A robot keeps its position memory on a small battery pack, which the operator changes from outside. This cover carries the pack and closes its window.

Positions in mm from the window's centre, across and up:
- Window: 74 × 40 in a flat steel panel.
- M4 threads in the panel: (−44, −24), (44, −8), (20, 52), (−44, 24).
- Pack: 70 × 34 × 20, 70 g, hanging inward through the window. Its two M4 threads are at (±29, 0).
- A neighbouring cover fills −53 to 5 across and 37 to 79 up.
- A 17 mm hexagon fitting sits at (36, 70).

The joint must keep out dust and splashed water, with a flat rubber gasket beneath. 400 a year, handled without gloves.

The third panel thread sits high, beside another cover, and that gives this piece its L shape. The main field is 100 × 60 mm and leaves 10 to 13 mm of sealing strip along the window's sides. A leg 36 mm wide rises to the high screw, 9 mm clear of the neighbouring cover and over 2 mm clear of the hexagon fitting. Each panel screw sits 6 mm from the nearest edge. One lower corner is bevelled.

The pack weighs next to nothing, so the gasket decides the thickness: 3 mm steel stays flat enough between the screws to press it evenly. All six holes are 4.5 mm. Two carry the pack, so cover and pack come out as one. These two open into the window, inside the gasket's ring, where bare screw heads would let dust and splashes past. So each of the two screws has an M4 sealing washer, rubber on steel, under its head. The rubber faces the cover, and the screw presses it onto the steel round the hole and against the thread. The washers come off with the pack, and a torn one is replaced when the pack is changed.

Laser cutting handles the odd outline without a tool. The blank is tumbled, because bare fingers hold its edges, and then powder coated.

The model, in FreeCAD:

```python
"""Battery cover, seen from outside. The window's centre is at (78, 50), and z = 0 is the face on the gasket."""

import FreeCAD as App
import Part
from FreeCAD import Vector

CLEAR = {3: 3.4, 4: 4.5, 5: 5.5, 6: 6.6, 8: 9, 10: 11, 12: 13.5, 16: 18}
SHEET = 3
BATTERY_WINDOW_AT = (78, 50)

BATTERY_COVER_SCREWS = [(34, 26), (122, 42), (98, 102), (34, 74)]
BATTERY_SCREWS = [(BATTERY_WINDOW_AT[0] + i * 29, BATTERY_WINDOW_AT[1]) for i in (-1, 1)]  # inside the gasket's ring: a sealing washer goes under each head
BATTERY_COVER = [(28, 20), (116, 20), (128, 32), (128, 108), (92, 108), (92, 80), (28, 80)]

points = [Vector(u, v, 0) for u, v in BATTERY_COVER]
piece = Part.Face(Part.makePolygon(points + points[:1])).extrude(Vector(0, 0, SHEET))
piece = piece.makeFillet(4, [e for e in piece.Edges if e.BoundBox.ZLength > SHEET / 2])

holes = [Part.makeCylinder(CLEAR[4] / 2, SHEET + 2, Vector(u, v, -1)) for u, v in BATTERY_COVER_SCREWS + BATTERY_SCREWS]
piece = piece.cut(holes)

result = piece
Part.show(result)
```
